Near the end of an air cylinder's outward stroke something on the rod has to close the air's free way out, so that the piston brakes on trapped air for about the last 18 mm. The part sits between the 16 mm rod's shoulder, which has a 0.3 edge chamfer and steps down to 12, and the piston's flat front face. It passes the rod's full push of 1,257 N and a clamp force of 5 kN.

At the end of the stroke, measured from the piston's face, a seal with a free lip of 19 mm lies at about 5.3, and the 22 mm pocket round it, slightly tapered, ends at 27. The seal can lie a little off centre. It runs greased, and we need 20,000 a year.

The part is a cup. Its 3 mm floor is clamped between rod shoulder and piston, and its wall reaches forward over the rod. After the chamfers the shoulder bears on about 60 mm², so 6.3 kN gives 104 MPa. 6061-T6 takes that, and it turns well from bar, with outside and bore in one chucking so that they run true.

The outside is 20, which spreads the 19 mm lip by 0.5 a side. At 25 long it stays 2 mm clear of the pocket's end. The last 3 mm taper to 17, so the tip still finds a seal that lies almost 1 mm off centre. The taper reaches 19 at 23 mm from the piston, which closes the seal about 18 mm before the stop. The wall is 2 thick and thins to 0.5 at the tip, so the part needs care in handling.

CAD program (OpenSCAD, mm):

```openscad
// Cushion sleeve.

$fn = 96;

rod_d = 16;
cushion_d = 20;
cushion_l = 25;
cushion_tip_d = 17;  // the tip finds a seal that lies off centre
cushion_taper_l = 3;
sleeve_floor = 3;
stub_d = 12;
chamfer = 0.3;

cushion_outline = [
    [cushion_d, 0],
    [cushion_d, cushion_l - cushion_taper_l],
    [cushion_tip_d, cushion_l]
];

// A round piece, from the (diameter, z) points of half its section.
module round_piece(points) {
    rotate_extrude()
        polygon([for (p = points) [p[0] / 2, p[1]]]);
}

round_piece(concat(
    [[stub_d, 0]],
    cushion_outline,
    [
        [rod_d, cushion_l],
        [rod_d, sleeve_floor],
        [stub_d + 2 * chamfer, sleeve_floor],
        [stub_d, sleeve_floor - chamfer]
    ]
));
```
